A lit band frames each pickup hatch of a drinks kiosk, so that customers see where their drink will appear. The band should read as two thin lines of light with a dark line between them. This part is the dark line.

- The band is a flexible light strip, 16 mm wide and 3 mm thick, bonded flat around the hatch. Its inner edge is 210 × 218 mm with 14 mm corner radii, its outer edge 242 × 250 mm with 30 mm radii.
- The mask lies on the strip's front face. Both lines of light must have the same width everywhere, corners included.
- No fasteners through the strip.
- Sleeves and cups brush over it, and it is wiped daily.
- Two hatches per kiosk: 240 a year.

To split a 16 mm band evenly, the mask is 10 mm wide and leaves 3 mm of light on each side.

Its opening is 216 × 224 mm and its outside 236 × 244 mm. The corner radii follow from the strip's own: 14 + 3 = 17 mm inside and 30 − 3 = 27 mm outside. They share the strip's centres, so the lines of light stay 3 mm wide round the corners as well.

It is a flat laser-cut ring of 1.5 mm DC01, powder-coated dark. Steel keeps such a narrow frame straight while it is laid on a flexible strip, and it bears being brushed and wiped.

No holes are needed. The ring weighs about 0.1 kg and has some 9,000 mm² of back face, so adhesive holds it easily. It stands only 1.5 mm above the light, which gives little to catch on.

The model, in CadQuery:

```python
"""Hatch mask."""

import cadquery as cq

SHEET = 1.5
GLOW = 16
HATCH = (210, 218)
HATCH_R = 14


def rounded_hole(size, grow=0):
    return (
        cq.Sketch()
        .rect(size[0] + 2 * grow, size[1] + 2 * grow)
        .vertices()
        .fillet(HATCH_R + grow)
    )


size = HATCH
inner = 3
outer = GLOW - 3
t = SHEET

frame = cq.Workplane("XZ").placeSketch(rounded_hole(size, grow=outer)).extrude(t)
window = cq.Workplane("XZ").placeSketch(rounded_hole(size, grow=inner)).extrude(t)

result = frame.cut(window)
```
